- Job: the rain roof of a drawer module on an outdoor delivery robot.
- Datum: the module's middle, and the roof's upper face. Sizes in mm; drawers open toward -y.
- Case sides: outer faces at x = ±259. Case back: outer face at y = 209.
- End panels stand outside the case sides, their tops 6 below datum. Each has a recess for the roof, 1.3 wide, that ends 27 below datum; at the side fixing holes it opens into hollows 13.5 deep, which take the rivet heads.
- The top drawer's face is at y = -210, its upper edge 2 below datum. It must slide out freely.
- Two bars, 15 wide, cross from side to side at y = -179 and y = 0, their tops 2 below datum, with 1 mm of foam tape on top. A hollow seal on the front bar meets the back of the top drawer's front when that is shut.
- Fixing holes in the case: in the sides at y = ±90, 20 down; in the back at x = ±100, 9 down.
- Load: someone leans with 300 N above the front bar.
- Ten a year.

The bars carry the leaning load, so the roof only has to shed water and keep its shape. A 1 mm sheet of 5052, laser-cut, folded and powder-coated, does that; it also fits the 1.3 mm recess.

Rain must stay outside the case, so the roof laps over it like a lid. The side skirts are 26 mm deep, which brings them past the fixing holes and stops 1 mm short of the recess's end. The rear skirt is 15 mm deep, enough for its row of holes 9 mm down.

The folds leave a notch 3.5 mm square between the skirts at each rear corner. It reaches 2.5 mm in over the case's corner, and left open it would let rain in. So both notches are filled with neutral-cure silicone, flush with the skirts, once the roof is riveted on and before the end panels are fitted.

The front has no fold. A flange there would block the top drawer, so the plain edge runs out to y = -211, 1 mm past the drawer's face and 1 mm above it. That is too short to throw drops clear: water runs down the drawer's face, and what creeps into the gap is stopped by the seal on the front bar. Cut square, the edge would be sharp just where people lean and reach for the drawers, so it and the skirts' front ends are rounded to 0.3 mm before coating.

Six 3.1 mm holes take 3 mm rivets, four in the sides and two in the back. The foam tape holds the sheet to its bars.

The model, in CadQuery:

```python
"""Case top."""

import cadquery as cq

MODULE_X = 275
CHEEK_T = 16
ROOF_FRONT = -211
ROOF_EDGE = 0.3
CASE_T = 1
FLANGE_L = 15
CASE_BACK = 208
ROOF_SKIRT = 26
RIVET_HOLE = 3.1
RIVET_RISE = 9
RIVET_X = 100
RIVET_Y = 90
TOP_RIVET_DROP = 20
CASE_X = MODULE_X - CHEEK_T
CASE_IN = CASE_X - CASE_T


def make_case_top():
    """z = 0 is its upper face. Its skirts lap over the case's sides and back, and its front edge over the top drawer; the notches at the rear corners are filled with silicone once it is riveted on."""
    t, wide, rear = CASE_T, CASE_IN - 1.5, CASE_BACK + 2 * CASE_T
    half, back = CASE_X + t, CASE_BACK - 1.5

    roof = (
        cq.Workplane("XZ", origin=(0, back, 0))
        .moveTo(-half, -ROOF_SKIRT)
        .lineTo(-half, -2 * t)
        .tangentArcPoint((-half + 2 * t, 0), relative=False)
        .lineTo(half - 2 * t, 0)
        .tangentArcPoint((half, -2 * t), relative=False)
        .lineTo(half, -ROOF_SKIRT)
        .lineTo(half - t, -ROOF_SKIRT)
        .lineTo(half - t, -2 * t)
        .tangentArcPoint((half - 2 * t, -t), relative=False)
        .lineTo(-half + 2 * t, -t)
        .tangentArcPoint((-half + t, -2 * t), relative=False)
        .lineTo(-half + t, -ROOF_SKIRT)
        .close()
        .extrude(back - ROOF_FRONT)
        .faces("<Y").edges().fillet(ROOF_EDGE)  # people lean and reach over this end
    )

    flange = (
        cq.Workplane("YZ")
        .moveTo(0, 0)
        .lineTo(rear - 2 * t, 0)
        .tangentArcPoint((rear, -2 * t), relative=False)
        .lineTo(rear, -FLANGE_L)
        .lineTo(rear - t, -FLANGE_L)
        .lineTo(rear - t, -2 * t)
        .tangentArcPoint((rear - 2 * t, -t), relative=False)
        .lineTo(0, -t)
        .close()
        .extrude(wide, both=True)
    )

    side_holes = (
        cq.Workplane("YZ")
        .pushPoints([(-RIVET_Y, -TOP_RIVET_DROP), (RIVET_Y, -TOP_RIVET_DROP)])
        .circle(RIVET_HOLE / 2)
        .extrude(CASE_X + 8, both=True)
    )
    back_holes = (
        cq.Workplane("XZ", origin=(0, CASE_BACK, 0))
        .pushPoints([(-RIVET_X, -RIVET_RISE), (RIVET_X, -RIVET_RISE)])
        .circle(RIVET_HOLE / 2)
        .extrude(8, both=True)
    )
    return roof.union(flange).cut(side_holes).cut(back_holes)


result = make_case_top()
```
